The first gear of a servo's reduction, fixed on the motor's shaft.

- Heights in millimetres from the motor's face
- Shaft: 1.5 across, with a flat 0.55 from its axis, ending at 4.4
- Driven wheel: 46 teeth, module 0.3, 20° pressure angle, profile shift -0.4, at heights 2.65 to 3.75; axis 8.25 away
- Reduction about 5:1
- Motor torque up to 14 mN m at stall; speed up to 28,400 rpm
- The motor is fitted from below, so the gear passes through a 5 mm hole into a round room 3.9 across that ends at 4.7
- Greased, warm
- 20,000 a year

Nine teeth give 46/9 = 5.1:1. So few teeth would be badly undercut, so the profile is shifted by +0.4, which also balances the wheel's -0.4 and keeps the centres at 8.25 mm. The tip circle is 3.54 mm and clears the 3.9 mm room.

The tooth force is only 0.014 / 0.00135 = 10 N, so brass C360 is enough. It turns, broaches and hobs easily and needs no hardening.

The hole copies the shaft with its flat and is 0.02 mm tight on diameter. The press holds the gear in place and the flat carries torque. At the tooth roots about 0.35 mm of brass is left round the shaft, so a heavier press would be risky.

The gear is 2.6 mm long and ends level with the shaft. That covers the wheel's 1.1 mm face with room at both sides, and gives the press more length.

CAD program (CadQuery, mm):

```python
"""Motor pinion. Its lower end is at z = 0, which is 1.8 above the motor's face."""

from math import acos, cos, pi, radians, sin, sqrt, tan
import cadquery as cq


class Gear:
    def __init__(self, module, teeth, shift, backlash=0, pressure_angle=20):
        self.module = module
        self.teeth = teeth
        self.shift = shift
        self.backlash = backlash
        self.pressure_angle = pressure_angle

    @property
    def tip_d(self):
        return self.module * (self.teeth + 2 + 2 * self.shift)

    @property
    def root_d(self):
        return self.module * (self.teeth - 2.5 + 2 * self.shift)


ROOT_ROUND, FLANK_KNEE = 0.45, 0.3  # the round of a root rises so many modules; a flank's two arcs meet at this share of its height
MOTOR_PINION = Gear(0.3, 9, 0.4)
MOTOR_PINION_FACE = 2.6
PRESS = 0.02
MOTOR_SHAFT_D = 1.5
MOTOR_SHAFT_FLAT = 0.55


def polar(radius, angle):
    return radius * cos(angle), radius * sin(angle)


def half_tooth(gear, radius):
    """Half the angle that an involute tooth takes up at a radius."""
    pressure, pitch_r = radians(gear.pressure_angle), gear.module * gear.teeth / 2
    thickness = gear.module * (pi / 2 + 2 * gear.shift * tan(pressure)) - gear.backlash
    here = acos(min(1, pitch_r * cos(pressure) / radius))
    return thickness / (2 * pitch_r) + (tan(pressure) - pressure) - (tan(here) - here)


def toothed(gear):
    """The outline of a spur gear with a tooth on +x and round roots."""
    tip, root, pitch = gear.tip_d / 2, gear.root_d / 2, 2 * pi / gear.teeth
    foot = root + ROOT_ROUND * gear.module
    knee = foot + FLANK_KNEE * (tip - foot)

    def flank(radius, side, k):
        return polar(radius, k * pitch + side * half_tooth(gear, radius))

    outline = cq.Workplane("XY").moveTo(*flank(foot, -1, 0))
    for k in range(gear.teeth):
        outline = (
            outline
            .threePointArc(flank((foot + knee) / 2, -1, k), flank(knee, -1, k))
            .threePointArc(flank((knee + tip) / 2, -1, k), flank(tip, -1, k))
            .threePointArc(flank(tip, 0, k), flank(tip, 1, k))
            .threePointArc(flank((knee + tip) / 2, 1, k), flank(knee, 1, k))
            .threePointArc(flank((foot + knee) / 2, 1, k), flank(foot, 1, k))
            .threePointArc(polar(root, (k + 0.5) * pitch), flank(foot, -1, k + 1))
        )
    return outline.close()


def motor_shaft_section(less=0):
    radius = (MOTOR_SHAFT_D - less) / 2
    half_flat = sqrt(radius**2 - MOTOR_SHAFT_FLAT**2)
    return (
        cq.Workplane("XY")
        .moveTo(MOTOR_SHAFT_FLAT, half_flat)
        .threePointArc((-radius, 0), (MOTOR_SHAFT_FLAT, -half_flat))
        .close()
    )


def make_motor_pinion():
    shaft = motor_shaft_section(PRESS).extrude(MOTOR_PINION_FACE)
    return toothed(MOTOR_PINION).extrude(MOTOR_PINION_FACE).cut(shaft)


result = make_motor_pinion()
```
